Design the piece that receives the eight wires of a network cable, guides them onto metal forks and anchors the jacket. Measure x back from the jack's face, y from mid-plane, z up from the underside of the housing's side walls.

- Board: top z 5.4, 0.8 thick, 13.3 wide, ending x 27.3, with 1.9 holes at x 20.8, y ±4.7. Below it a base has 1.74 holes on the same axes, 1.6 deep. The base's rear wall, x 27.4-28.4, rises to z 7.0 and has a round-bottomed notch 6.9 wide, open above and down to z 4.6.
- Forks: x 15.5, 18.3, 23.3, 26.1 at y ±5.3. 2.3 wide along x up to z 7.8, tapering to 1.8 at z 10.8 and above, 0.38 thick, tops z 13.6.
- Housing: walls 13.4-13.7 apart, tops z 9.5, rear x 28.4. In front a flange rises above them, its rear face at x 12.8, with a window 12.6 wide up to z 18.1; it meets the wall tops in a 0.8 radius. Windows x 19.7-22.1, z 5.7-8.5.
- Plug contacts reach x 11.7 when pressed; a carrier ends at x 11.6. Screen them from the wires.
- Insulation 0.75-1.0, jacket 5-6, tie 2.5 wide.

A 110 tool strikes down with 130 N; the tied cable pulls 50 N. Indoors, V-0. 2,000,000 a year.

The tool's blow sets the load path: slot floor, tower, foot, board. Each row ends in a foot 0.7 wide along the board's edge. If half a foot carries the blow, it sees 130 / (0.7 x 7) = 27 MPa, which PC-ABS V0 bears; the deck's bending must be tested. The block is injection moulded and opens along the towers, with slides for catches and ledges.

- **Slots:** 0.8 wide in the middle, with ribs 0.6 apart at both ends that grip 0.75 insulation. The floor is at z 10.8. A pointed tooth between two slots splits the pair.
- **Forks:** pockets of 2.25 x 0.65 open from below through a tapering core, which leads the forks in.
- **Cable:** the channel is 6.2 wide. Behind it a tongue leaves 4.1 for the tie, and a lip 0.8 wider on each side keeps the tie on.
- **Fixing:** 1.8 posts press into the 1.74 holes. Barbs 0.7 proud snap into the windows.
- **Screen:** a wall 8.1 wide starts at x 11.9.

CAD program (CadQuery, mm):

```python
"""Terminal block."""

import cadquery as cq
from math import copysign, radians, tan

DRAFT, PLAY, LAND, EDGE_R = 0.5, 0.1, 0.4, 0.25  # mould draft, play in fits, flat on a catch, eased edges
SLOPE = tan(radians(DRAFT))
FLANGE_X = 12.8
WIDTH = 16.5
REAR = 28.4
WALL_TOP = 9.5
ROOT_R = 0.8
BARB_X, BARB_L, BARB_Z, BARB_H, BARB = 22, 2.2, 7.1, 2.6, 0.7  # catches for the housing's windows
BOARD_Z = 4.6
BOARD_T = 0.8
REAR_T = 1
BOARD_TOP, INNER_REAR = BOARD_Z + BOARD_T, REAR - REAR_T
BLOCK_END = INNER_REAR - PLAY / 2
INNER_W = 13.3
POST_D = 1.8
POST_Y = 4.7
POST_L = 1.5
DECK_Z, DECK_T = 7.1, 1
ROW_IN, ROW_OUT, LEDGE_Y, LEDGE_TOP, LEDGE_R = 3.1, 7.5, 8.15, 10.6, 0.5
ROW_X, ROW_Y, PAIR_PITCH, SLOT_PITCH = 20.8, (ROW_IN + ROW_OUT) / 2, 7.8, 2.8
SLOT_W, SLOT_Z, FUNNEL_Z, FUNNEL = 0.8, 10.8, 14.6, 16  # 110 punch-down slot for AWG 26 to 24
PINCH, PINCH_L = 0.6, 0.7  # ribs at both ends of a slot grip insulation of 0.75 to 1
TOOTH_Z, PEAK_Z, PEAK_EASE, PEAK_R, END_LEAN = 15.4, 16.8, 0.5, 0.8, 0.3
RECESS_W, RECESS_Y, RECESS_R = 1.7, 4.3, 0.4
BULKHEAD_W, BULKHEAD_X, BULKHEAD_Z = 8.1, 11.9, 16.8
ROOM_IN, FOOT_Y, ROOM_Z, LEAD_IN = 4.1, 5.65, 8.4, 0.8  # core under each pair of forks
POCKET_W, POCKET_T = 2.25, 0.65  # its ends stop the tines before they are overstrained
TONGUE_W, TONGUE_END, TONGUE_EDGE, TONGUE_T = 6.6, 32.5, 0.8, 1.3
ROOT_X, ROOT_EDGE, ROOT_T = 24, 1, 2.4  # the tongue's belly deepens into the block
LIP_W, LIP_L, LIP_RISE, LIP_EDGE, LIP_T = 8.2, 1.2, 0.3, 1, 1.9
CEILING = DECK_Z - DECK_T
FORK_W = 2.3
FORK_H = 8.2
PAIR_XS = [ROW_X - PAIR_PITCH / 2, ROW_X + PAIR_PITCH / 2]
SLOT_XS = [x + way * SLOT_PITCH / 2 for x in PAIR_XS for way in (-1, 1)]
ROW_PINS = {-1: (1, 2, 5, 4), 1: (7, 8, 6, 3)}  # from the nose backward
FORK_AT = {pin: (x, side * ROW_Y) for side, pins in ROW_PINS.items() for pin, x in zip(pins, SLOT_XS)}
PAIR_AT = [(x, side * ROW_Y) for x in PAIR_XS for side in (-1, 1)]
POST_AT = [(ROW_X, side * POST_Y) for side in (-1, 1)]


def both_sides(half):
    """The corners of an outline that is symmetric about the sketch's upright axis."""
    return half + [(-x, *rest) for x, *rest in half[::-1]]


def belly(x, width, top, edge, thick):
    """The tongue's section: flat above, an arc below."""
    rim = [(-width / 2, top - edge), (-width / 2, top), (width / 2, top), (width / 2, top - edge)]
    outline = cq.Workplane("XY").polyline(rim).threePointArc((0, top - thick), rim[0]).close()
    section = outline.val().fillet2D(LAND, outline.vertices("<Y").vals())
    return section.moved(cq.Plane.named("YZ", (x, 0, 0)).location)


def fork_room():
    """A core under each pair of slots, which narrows to a pocket for each fork."""
    length = SLOT_PITCH + FORK_W + 3 * PLAY
    room = (
        cq.Workplane("XY", origin=(0, 0, ROOM_Z + LEAD_IN))
        .pushPoints(list(FORK_AT.values()))
        .rect(POCKET_W, POCKET_T)
        .extrude(BOARD_TOP + FORK_H + 3 * PLAY - ROOM_Z - LEAD_IN, taper=DRAFT)
    )
    for x, y in PAIR_AT:
        core = (
            cq.Workplane("XY", origin=(x, copysign((ROOM_IN + FOOT_Y) / 2, y), CEILING))
            .rect(length, FOOT_Y - ROOM_IN)
            .extrude(ROOM_Z - CEILING, taper=DRAFT)
        )
        throat = cq.Workplane("XY", origin=(x, y, ROOM_Z + LEAD_IN)).rect(SLOT_PITCH + POCKET_W, POCKET_T)
        funnel = cq.Solid.makeLoft([core.faces(">Z").wires().val(), throat.val()])
        room = room.union(core).union(cq.Workplane(obj=funnel))
    return room


lean = (TOOTH_Z - DECK_Z) * SLOPE

# Section: deck, two rows, ledges, and the feet that stand on the board
block = (
    cq.Workplane("YZ", origin=(FLANGE_X, 0, 0))
    .polyline([
        (0, CEILING), (FOOT_Y, CEILING), (FOOT_Y + 3 * PLAY, BOARD_TOP), (INNER_W / 2, BOARD_TOP), (INNER_W / 2, WALL_TOP),
        (LEDGE_Y, WALL_TOP), (LEDGE_Y, LEDGE_TOP), (ROW_OUT, LEDGE_TOP), (ROW_OUT, TOOTH_Z),
        (ROW_OUT - PEAK_EASE, PEAK_Z), (ROW_IN + PEAK_EASE, PEAK_Z), (ROW_IN + lean, TOOTH_Z),
        (ROW_IN, DECK_Z), (0, DECK_Z),
    ])
    .close()
    .extrude(REAR - FLANGE_X)
)
block = block.edges("|X and >Y").edges(">Z").fillet(LEDGE_R)
block = block.edges("|X and >Z").fillet(PEAK_R)
block = block.mirror("XZ", union=True)

# Teeth, and wire slots as narrow as their ribs
root = SLOT_Z + PINCH / 2
teeth = (
    cq.Workplane("XZ", origin=(0, WIDTH, 0))
    .polyline([
        (FLANGE_X, BOARD_TOP), (BLOCK_END, BOARD_TOP), (BLOCK_END, DECK_Z), (REAR, DECK_Z),
        (REAR - END_LEAN, TOOTH_Z), (FLANGE_X + PLAY, TOOTH_Z),
    ])
    .close()
    .extrude(2 * WIDTH)
)
peaks = (
    cq.Workplane("XZ", origin=(0, WIDTH, 0))
    .pushPoints([(x, (FUNNEL_Z + PEAK_Z) / 2) for x in PAIR_XS])
    .rect(SLOT_PITCH, PEAK_Z - FUNNEL_Z)
    .extrude(2 * WIDTH)
)
teeth = teeth.union(peaks)
flare = tan(radians(FUNNEL))
neck = FUNNEL_Z - (SLOT_W - PINCH) / 2 / flare
flank = [(PINCH / 2, root), (PINCH / 2 + (neck - root) * SLOPE, neck), (SLOT_W / 2 + (PEAK_Z - FUNNEL_Z) * flare, PEAK_Z)]
slot = (
    cq.Workplane("XZ", origin=(0, WIDTH, 0))
    .polyline(both_sides(flank))
    .threePointArc((0, root - PINCH / 2), flank[0])
    .close()
    .extrude(2 * WIDTH)
)
for x in SLOT_XS:
    teeth = teeth.cut(slot.translate((x, 0, 0)))
teeth = teeth.edges("|Y").filter(lambda e: e.Center().z > TOOTH_Z - PLAY).fillet(LAND)
block = block.intersect(teeth)

# Room for the tool's blade, between the ribs
blades = (
    cq.Workplane("XY", origin=(0, 0, root))
    .pushPoints(list(FORK_AT.values()))
    .rect(SLOT_W, ROW_OUT - ROW_IN - 2 * PINCH_L)
    .extrude(PEAK_Z - root, taper=-DRAFT)
)
block = block.cut(blades)

# Recess in each middle tooth
recess = (
    cq.Workplane("XY", origin=(ROW_X, (RECESS_Y + WIDTH) / 2, LEDGE_TOP))
    .placeSketch(cq.Sketch().rect(RECESS_W, WIDTH - RECESS_Y).vertices().fillet(RECESS_R))
    .extrude(PEAK_Z - LEDGE_TOP, taper=-DRAFT)
)
block = block.cut(recess).cut(recess.mirror("XZ"))

# The ledges clear the side walls' rounded roots
clearance = (
    cq.Workplane("XZ", origin=(0, -INNER_W / 2, 0))
    .polyline([(FLANGE_X, WALL_TOP), (FLANGE_X + ROOT_R, WALL_TOP), (FLANGE_X, WALL_TOP + ROOT_R)])
    .close()
    .extrude(WIDTH)
)
block = block.cut(clearance).cut(clearance.mirror("XZ"))

# Bulkhead behind the contacts
bulkhead_end = FLANGE_X + 3 * PLAY
bulkhead = (
    cq.Workplane("XY", origin=((BULKHEAD_X + bulkhead_end) / 2, 0, CEILING))
    .rect(bulkhead_end - BULKHEAD_X, BULKHEAD_W)
    .extrude(BULKHEAD_Z - CEILING, taper=DRAFT)
)
block = block.union(bulkhead).cut(fork_room())

# Cable-tie tongue, its root on the board, and its lip
tongue = cq.Solid.makeLoft(
    [
        belly(x, TONGUE_W, DECK_Z, edge, thick)
        for x, edge, thick in ((BLOCK_END, ROOT_EDGE, ROOT_T), (REAR, ROOT_EDGE, ROOT_T), (TONGUE_END, TONGUE_EDGE, TONGUE_T))
    ],
    True,
)
tongue_root = cq.Workplane("XY", origin=(ROOT_X, 0, BOARD_TOP)).box(
    BLOCK_END - ROOT_X, TONGUE_W, CEILING - BOARD_TOP, centered=(False, True, False)
)
lip = cq.Workplane(
    obj=cq.Solid.extrudeLinear(
        belly(TONGUE_END, LIP_W, DECK_Z + LIP_RISE, LIP_EDGE, LIP_T), [], cq.Vector(LIP_L, 0, 0)
    )
)
lip = lip.edges("|X and >Z").fillet(LAND)
lip = lip.faces(">X").edges().fillet(EDGE_R)
block = block.union(cq.Workplane(obj=tongue)).union(tongue_root).union(lip)

# Catches
catch = (
    cq.Workplane("XY", origin=(0, 0, BARB_Z - BARB_H / 2))
    .polyline([
        (BARB_X - BARB_L, INNER_W / 2), (BARB_X, INNER_W / 2), (BARB_X, INNER_W / 2 + BARB),
        (BARB_X - LAND, INNER_W / 2 + BARB),
    ])
    .close()
    .extrude(BARB_H)
)
block = block.union(catch).union(catch.mirror("XZ"))

# Posts, through the board into the base
posts = (
    cq.Workplane("XY", origin=(0, 0, BOARD_Z - POST_L))
    .pushPoints(POST_AT)
    .circle(POST_D / 2)
    .extrude(CEILING - BOARD_Z + POST_L)
    .faces("<Z")
    .edges()
    .chamfer(2 * PLAY)
)
block = block.union(posts)

result = block
```
